One jaw of a small sprue gripper must both grip and carry the parts that detect the sprue. It turns 15° on a 3 mm dowel in a 7.15 mm slot; distances are from that dowel. A piston pushes the tail outward, 15 mm behind, with up to 79 N, and an opening spring, 5 mm inside, pushes back with 20 N at 7 mm ahead. The grip is 38 N at 25 mm, and the finger reaches at least 39 mm. A toothed insert, 3 mm thick, hinges on a 2 mm pin at 16.7 mm; a second pin at 39 mm limits it. Both lie 2.8 mm behind the gripping face. A 2.5 mm spring at 27.5 mm holds the insert out. Its target, a 3.8 mm screw head at 34.5 mm, must face an inductive sensor 24.5 x 8 x 6.3 mm, held by an M3 screw and a 1.9 mm peg. Build 1,500 a year.

The outline, teeth, spring peg and sensor notch are investment cast in 42CrMo4, which saves most of the milling. Slot, holes and seats are then cut, the teeth hardened and the jaw nickel plated.

A slot 3.3 mm wide and 7.8 mm deep takes the insert with 0.15 mm on each side. It leaves two toothed walls of 1.85 mm in the 7 mm jaw, and these take the grip. From 31.3 to 39.7 mm a notch in the back meets the slot, so the target's head looks straight at the sensor. A 2.8 mm pocket in the slot's floor holds the small spring.

The back is straight from the tail to the notch and forms the sensor's seat, with an M3 thread and a 2 mm hole for its peg. Behind the opening spring's seat the jaw is 3.9 mm deep: 900 / 17.7 = 51 MPa at full grip.

CAD program (build123d, mm):

```python
"""Sensor jaw."""

from math import cos, radians, sin, tan
from build123d import *

UP = (Align.CENTER, Align.CENTER, Align.MIN)
DRILL_CONE = tan(radians(31))  # height of a 118 degree point for each mm of radius
EDGE = 0.3
CORE_W, CORE_TOP = 18, 22.3  # what the jaw slot leaves round the bore
PIVOT_X = 8
PIVOT_Z = 28
PISTON_L = 7.9
PISTON_X = 0.1
JAW_T = 7
JAW_SWING = 15
SENSOR_LEAN = 11
JAW_FACE, JAW_TIP = 7.9, 42.7  # from the pivot to the teeth's tips, and to the jaw's end
TOOTH_PITCH, TOOTH_DEPTH, TEETH = 1.8, 0.5, 16
JAW_HOLE = 3.05  # honed and greased
TAIL_END, TAIL_OUT = 17.5, 4.2  # open
PAD_R, PAD_ARM = 3.2, 15  # open; the piston pushes here, on grease
LAND, LAND_TOP = 4.6, 11.8  # open; the inner edge between the cheeks
TOE, TOE_H, TOE_LAND = 7, 1, 0.8  # open; it lands on the body at full swing, before the seal can leave the bore
SPRING_AT, SPRING_SEAT, SPRING_NOTCH_W = 7, 2.5, 7.4  # open; the notch widens toward its mouth, so that the spring bends clear of it
SPRING_PEG_D, SPRING_PEG_TIP, SPRING_PEG_L = 4.8, 3.6, 2.5  # centres the spring's end
BACK_LEAN = 6  # open; the sensor's seat
NOTCH_FROM, NOTCH_TO, NOTCH_FLOOR, LIP_OUT, LIP_R = 31.3, 39.7, -1.2, 2.3, 1.2
INSERT_SLOT_W, INSERT_SLOT_DEPTH, INSERT_SLOT_FROM = 3.3, 7.8, 13.6
PIN_INSET, HINGE_AT, STOP_AT = 2.8, 16.7, 39
SPRING_PIN_D = 2
RETURN_AT = 27.5
RETURN_POCKET_D = 2.8
RETURN_POCKET_DEPTH = 2
SENSOR_H = 6.3
SENSOR_SCREW_AT = 39.3  # along the jaw's back from its tail
SENSOR_PEG_AT = -4.5
SENSOR_PEG_HOLE = 2
SENSOR_PEG_DEPTH = 2
PIN_X = PIN_INSET - JAW_FACE
SLOT_FLOOR = INSERT_SLOT_DEPTH - JAW_FACE
TAIL_IN = CORE_W / 2 - PIVOT_X
PAD_OUT = PISTON_X + PISTON_L + PAD_R - PIVOT_X
TOE_DROP = (PIVOT_Z - CORE_TOP - TOE * sin(radians(JAW_SWING))) / cos(radians(JAW_SWING))
SOLE_DROP = TOE_DROP + TOE_LAND * tan(radians(JAW_SWING))


def turned(x, y, angle):
    """A point turned about the origin; it takes a jaw's open sizes to its shut ones."""
    a = radians(angle)
    return x * cos(a) - y * sin(a), x * sin(a) + y * cos(a)


def half_section(points):
    """The (radius, z) outline of a round piece, as a sketch to revolve about z."""
    with BuildSketch(Plane.XZ) as section:
        Polygon(*points, align=None)
    return section.sketch


def blind_hole(diameter, depth):
    """The (radius, z) outline of a drilled hole that starts at z = 0 and runs along +z."""
    return [(0, 0), (diameter / 2, 0), (diameter / 2, depth), (0, depth + diameter / 2 * DRILL_CONE)]


def drilled(diameter, depth, at, along):
    """The room that a drill leaves."""
    with BuildPart() as hole:
        revolve(half_section(blind_hole(diameter, depth)), Axis.Z)
    return Plane(at, z_dir=along).location * hole.part


def corners(sketch, *points):
    """The sketch's corners that lie nearest to these points."""
    return [sketch.vertices().sort_by_distance((*p, 0))[0] for p in points]


def teeth(count):
    """A row of teeth up to the jaw's end."""
    return [(TOOTH_DEPTH * (k % 2) - JAW_FACE, JAW_TIP - (count - k / 2) * TOOTH_PITCH) for k in range(2 * count + 1)]


JAW_SIDES = [Plane.XY.offset(JAW_T / 2), Plane.XY.rotated((180, 0, 0)).offset(JAW_T / 2)]


def jaw_outline(lean, finger, rounds):
    """The jaw's side view: tail, pad, toe and spring notch are set here; finger runs from the toothed face round to the back."""
    toe = [(TOE_LAND - TOE, -SOLE_DROP), (-TOE, -TOE_DROP), (-TOE, TOE_H - TOE_DROP), (-LAND, TOE_H - TOE_DROP + TOE - LAND)]
    low, high = SPRING_AT - SPRING_NOTCH_W / 2, SPRING_AT + SPRING_NOTCH_W / 2
    notch = [(-LAND, low - EDGE), (SPRING_SEAT, low), (SPRING_SEAT, high), (-LAND, LAND_TOP)]
    root = [(TAIL_OUT, -TAIL_END), (TAIL_IN, -TAIL_END), (TAIL_IN, -SOLE_DROP), *toe, *notch]
    root = [turned(x, y, lean) for x, y in root]
    with BuildSketch() as outline:
        Polygon(*reversed(root + finger), align=None)
        with BuildSketch(mode=Mode.PRIVATE) as pad:
            with Locations((PAD_OUT, -PAD_ARM)):
                Circle(PAD_R)
            with Locations((TAIL_IN, -PAD_ARM)):
                Rectangle(PAD_R, 2 * PAD_R, align=(Align.MAX, Align.CENTER), mode=Mode.INTERSECT)
        add(pad.sketch, rotation=lean)
        fillet(corners(outline, root[0], root[2]), 0.8)
        fillet(corners(outline, *root[-len(notch):]), 0.5)
        for point, radius in rounds:
            fillet(corners(outline, point), radius)
    return outline.sketch


def jaw_blank(outline, lean, thickness):
    """The outline as it is cast, with the peg for the opening spring."""
    with BuildPart() as blank:
        extrude(outline, amount=thickness / 2, both=True)
        with Locations(Plane((*turned(SPRING_SEAT, SPRING_AT, lean), 0), z_dir=(*turned(-1, 0, lean), 0))):
            Cone(SPRING_PEG_D / 2, SPRING_PEG_TIP / 2, SPRING_PEG_L, align=UP)
    return blank.part


def on_back(along):
    """A point on the sensor jaw's straight back, so far from its tail."""
    x, y = turned(0, along, -BACK_LEAN)
    return turned(TAIL_OUT + x, y - TAIL_END, SENSOR_LEAN)


BACK_OUT = (*turned(1, 0, SENSOR_LEAN - BACK_LEAN), 0)
BACK_ALONG = (*turned(0, 1, SENSOR_LEAN - BACK_LEAN), 0)


def sensor_jaw_outline():
    back = on_back((NOTCH_FROM - on_back(0)[1]) / BACK_ALONG[1])
    notch = [(NOTCH_FLOOR, NOTCH_TO), (NOTCH_FLOOR, NOTCH_FROM)]
    face = teeth(TEETH)
    finger = [*face, (LIP_OUT, JAW_TIP), (LIP_OUT, NOTCH_TO), *notch, back]
    return jaw_outline(SENSOR_LEAN, finger, [((LIP_OUT, JAW_TIP), LIP_R), *[(p, 0.5) for p in notch]])


blank = jaw_blank(sensor_jaw_outline(), SENSOR_LEAN, JAW_T)
peg_hole = drilled(SENSOR_PEG_HOLE, SENSOR_PEG_DEPTH, (*on_back(SENSOR_SCREW_AT + SENSOR_PEG_AT), 0), -Vector(BACK_OUT))
with BuildPart() as jaw:
    add(blank)
    with Locations(*JAW_SIDES):
        CounterSinkHole(JAW_HOLE / 2, JAW_HOLE / 2 + EDGE, JAW_T / 2, 90)
    with Locations(JAW_SIDES[0]), Locations((PIN_X, HINGE_AT), (PIN_X, STOP_AT)):
        CounterSinkHole(SPRING_PIN_D / 2, SPRING_PIN_D / 2 + EDGE, JAW_T, 90)
    add(peg_hole, mode=Mode.SUBTRACT)
    # slot for the insert; it opens into the notch, where the target's head faces the sensor
    with BuildSketch(Plane.YZ.offset(-JAW_FACE)):
        SlotCenterPoint((JAW_TIP, 0), (INSERT_SLOT_FROM, 0), INSERT_SLOT_W)
    extrude(amount=INSERT_SLOT_DEPTH, mode=Mode.SUBTRACT)
    with Locations(Plane.YZ.offset(SLOT_FLOOR)), Locations((RETURN_AT, 0)):
        Cylinder(RETURN_POCKET_D / 2, RETURN_POCKET_DEPTH, align=UP, mode=Mode.SUBTRACT)
    with Locations(Plane((*on_back(SENSOR_SCREW_AT), 0), z_dir=BACK_OUT)):
        Hole(3 / 2, SENSOR_H)

result = jaw.part
```
